3,000 a year are needed for the bending joints of a measuring glove. Each sits in one cheek of a small aluminium yoke, where the joint's shaft enters from the angle sensor.

Datum: the floor of the sensor's seat, with z toward the moving barrel.

- The seat is 6.3 mm across at its floor. The sensor cartridge is bonded in afterwards, with its face, 6.1 mm across, at z -0.3.
- A 5.02 mm hole leads on through the cheek, which ends at z 0.9. The piece is bonded into it with retaining compound.
- The barrel's end face is at z 1.1. It must not rub on the cheek.
- Shaft: 1.98 mm, stainless steel, turning through up to 110°.
- Load: 220 N across the shaft at the end of travel. The sensor's ball bearing, just behind, can't bear it.
- The piece must not work its way out in either direction.

The bush stands in for a ball bearing at the one moment when the force is high, so it needs strength and a close bore rather than low friction. Phosphor bronze gives both: 220 / (2 x 1.35) = 81 MPa at the stop, and almost nothing in normal use.

The bore is 2.01 mm, 0.03 mm over the shaft. In free movement the ball bearing guides the shaft, and the bush takes over as the shaft bends under load.

The 5.0 mm body passes through the cheek and stands 0.15 mm out of it, 0.05 mm short of the barrel. The barrel thus runs against bronze and never touches the cheek. The flange, 6.1 x 0.3 mm, fills the gap between the seat's floor and the cartridge, which holds it down.

It is turned, reamed and parted off in one chucking. At this number that means bar work without a second set-up.

The part in CadQuery (millimetres):

```python
"""Yoke bush. Takes side loads and half of the stop's force off the cartridge's bearing; the cartridge holds its flange down.
z = 0 is the floor of the sensor's seat, as in the brief, but here z points away from the barrel."""

import cadquery as cq

BEARING_BORE = 2.0
BEARING_D = 5.0
SIDE_PLAY = 0.2
NOSE_D = 6.1
BARREL = (-3.8, 4.6)
SLOT = (BARREL[0] - SIDE_PLAY, BARREL[1] + SIDE_PLAY)  # the gap of a long yoke
YOKE_WALL, YOKE_FLANGE = 0.9, 0.3  # the near cheek's wall, and the flange of its bush, on which the cartridge stops
YOKE_FACE = SLOT[0] - YOKE_WALL - YOKE_FLANGE
BUSH_PLAY = 0.01
END_PLAY = 0.05


def spun(profile):
    """Revolves a half section (radius, z) about z."""
    return cq.Workplane("XZ").polyline(profile).close().revolve(360, (0, 0, 0), (0, 1, 0))


def flanged(bore, body, length, flange, thick):
    """Half section of a bush, from its small end to its flange; z = 0 is the flange's underside."""
    return [(bore / 2, thick - length), (body / 2 - 0.1, thick - length), (body / 2, thick - length + 0.1), (body / 2, 0), (flange / 2, 0), (flange / 2, thick), (bore / 2, thick)]


BUSH_BORE = BEARING_BORE + BUSH_PLAY
YOKE_BUSH = flanged(BUSH_BORE, BEARING_D, BARREL[0] - END_PLAY - YOKE_FACE, NOSE_D, YOKE_FLANGE)

result = spun(YOKE_BUSH)
```
